One person lifts a 16 kg drone battery straight up by this handle, sometimes with a glove and a jerk that doubles the weight to 320 N. It stands on the battery's plastic lid, 2.5 mm thick and flat at z = 0 out to y = ±134. In the middle the lid has a hollow for the fingers, 9 mm deep, with a floor 64 mm wide in x and 160 mm long in y. Beyond y = ±100 two bumpers at each end leave 56 mm between them, and the lid can be drilled there. Outdoor use, 600 pieces a year.

I take a strip of 5052-H32, 24 mm wide and 3 mm thick, laser cut, rounded along its edges, bent and powder coated. It needs no mould, and its feet fit between the bumpers.

The grip's underside is 27 mm above the lid. With the 9 mm hollow that leaves 36 mm for gloved fingers. From the feet the strip rises at about 25 degrees and is rolled to a wide radius under the hand. This shape follows the pull, so the legs work mainly in tension: 160/sin 25° = 380 N, about 5 MPa.

The middle bends most: 320 N spread over a hand's 90 mm gives 320 × 90/8 = 3,600 N mm, or 103 MPa on 35 mm³, about half of yield. In the feet, 160 N act 15 mm from the M5 screws at y = ±119, and the drilled section of 27 mm³ sees about 90 MPa. Large washers under the lid spread the screws' pull over the thin plastic.

Left square by the laser, the grip's long edges would be pressed into bare fingers by up to 320 N. So they are rounded to a radius of 1 mm, above and below, from end to end, while the strip is still flat. That costs each section only 1 mm³, which the stresses above allow for.

CAD program (build123d, mm):

```python
"""Battery handle."""

import math
from collections import defaultdict, namedtuple
from build123d import *

def tan(degrees):
    return math.tan(math.radians(degrees))


BOTH = (-1, 1)
PITCH = {3: 0.5, 4: 0.7, 5: 0.8, 6: 1, 8: 1.25, 10: 1.5, 12: 1.75}  # ISO metric coarse
CLEAR = {3: 3.4, 4: 4.5, 5: 5.5, 6: 6.6, 8: 9, 12: 13}  # ISO 273 clearance holes
SHEET = 3
HANDLE_W, HANDLE_RISE, HANDLE_FOOT, HANDLE_END, HANDLE_SCREW, HANDLE_EDGE = 24, 27, 104, 130, 119, 1
Bore = namedtuple("Bore", "at along d depth kind", defaults=["drill"])  # kind: drill, flat, ream, tap, blind tap
LOW = (Align.CENTER, Align.CENTER, Align.MIN)
UP, DOWN = (0, 0, 1), (0, 0, -1)


def mirrored(half, about="u"):
    """The half outline and its image about the u or v axis."""
    su, sv = (1, -1) if about == "u" else (-1, 1)
    return half + [(su * c[0], sv * c[1], *c[2:]) for c in reversed(half)]


def rounded_path(corners):
    """For each corner: where its rounding starts, its middle (None if sharp), and where it ends."""
    path = []
    for before, corner, after in zip(corners[-1:] + corners[:-1], corners, corners[1:] + corners[:1]):
        here, r = Vector(corner[:2]), corner[2] if len(corner) > 2 else 0
        a, b = (Vector(before[:2]) - here).normalized(), (Vector(after[:2]) - here).normalized()
        half = math.acos(max(-1, min(1, a.dot(b)))) / 2
        reach = r / math.tan(half)
        path.append((here + a * reach, here + (a + b).normalized() * (r / math.sin(half) - r) if r else None, here + b * reach))
    return path


def outline(corners):
    path, edges = rounded_path(corners), []
    for (start, middle, end), following in zip(path, path[1:] + path[:1]):
        if middle is not None:
            edges.append(Edge.make_three_point_arc(start, middle, end))
        if (following[0] - end).length > 1e-5:
            edges.append(Edge.make_line(end, following[0]))
    face = Face(Wire(edges))
    return face if face.normal_at().Z > 0 else -face


def across(axis, at):
    return {"X": Plane.YZ.offset(at), "Y": Plane.XZ.offset(-at), "Z": Plane.XY.offset(at)}[axis]


def pad(axis, corners, start, end, draft=0, mode=Mode.ADD, edge=0):
    """Extrudes an outline along an axis; with draft it narrows toward the end, whose edge may be rounded."""
    way = {"X": Vector(1, 0, 0), "Y": Vector(0, 1, 0), "Z": Vector(0, 0, 1)}[axis] * math.copysign(1, end - start)
    face = across(axis, start) * outline(corners)
    if not draft:
        return extrude(face, abs(end - start), dir=way, mode=mode)
    narrower = across(axis, end) * outline(inset(corners, abs(end - start) * tan(draft)))
    solid = Solid.make_loft([face.outer_wire(), narrower.outer_wire()], ruled=True)
    return add(solid.fillet(edge, solid.faces().sort_by(Axis((0, 0, 0), way))[-1].edges()) if edge else solid, mode=mode)


def inset(corners, by):
    """The outline moved inward."""
    points = [Vector(c[:2]) for c in corners]
    hand = math.copysign(1, sum(a.cross(b).Z for a, b in zip(points, points[1:] + points[:1])))
    moved = []
    for before, here, after, corner in zip(points[-1:] + points[:-1], points, points[1:] + points[:1], corners):
        a, b = (here - before).normalized(), (after - here).normalized()
        to = here + Vector(0, 0, hand).cross(a + b) * (by / (1 + a.dot(b)))
        r = corner[2] if len(corner) > 2 else 0
        moved.append((to.X, to.Y, r and max(r - by * hand * math.copysign(1, a.cross(b).Z), 0.5)))
    return moved


def strip(line, thickness):
    """The edge view of bent sheet, lying left of a line whose corners give the inner radii."""
    points, near, far = [Vector(c[:2]) for c in line], [], []
    for k, here in enumerate(points):
        a = (here - points[k - 1] if k else points[1] - here).normalized()
        b = (points[k + 1] - here).normalized() if k < len(points) - 1 else a
        to = here + Vector(UP).cross(a + b) * (thickness / (1 + a.dot(b)))
        r, left = line[k][2] if len(line[k]) > 2 else 0, a.cross(b).Z > 0
        near.append((here.X, here.Y, r and r + thickness * left))
        far.append((to.X, to.Y, r and r + thickness * (not left)))
    return near + far[::-1]


def drill(bores):
    sizes = defaultdict(list)
    for bore in bores:
        sizes[bore.d, bore.depth].append(Plane(bore.at, z_dir=bore.along))
        if bore.kind == "blind tap":
            sizes[bore.d - PITCH[bore.d], bore.depth + 2 * PITCH[bore.d]].append(Plane(bore.at, z_dir=bore.along))
    for (d, depth), planes in sizes.items():
        with Locations(*planes):
            Cylinder(d / 2, depth, align=LOW, mode=Mode.SUBTRACT)


def through(places, top, d, depth, kind="drill"):
    return [Bore((x, y, top), DOWN, d, depth, kind) for x, y in places]


HANDLE_SCREWS = [(0, s * HANDLE_SCREW) for s in BOTH]
HANDLE_LINE = mirrored([(-HANDLE_END, 0), (-HANDLE_FOOT, 0, SHEET), (-45, HANDLE_RISE, 150)], "v")

with BuildPart() as handle:
    pad("X", strip(HANDLE_LINE, SHEET), -HANDLE_W / 2, HANDLE_W / 2)
    sides = handle.faces().filter_by(Axis.X)
    fillet([edge for edge in sides.edges() if abs(edge.center().Y) < HANDLE_END - 1], HANDLE_EDGE)  # the long edges, for bare fingers
    drill(through(HANDLE_SCREWS, SHEET, CLEAR[5], SHEET))

result = handle.part
```
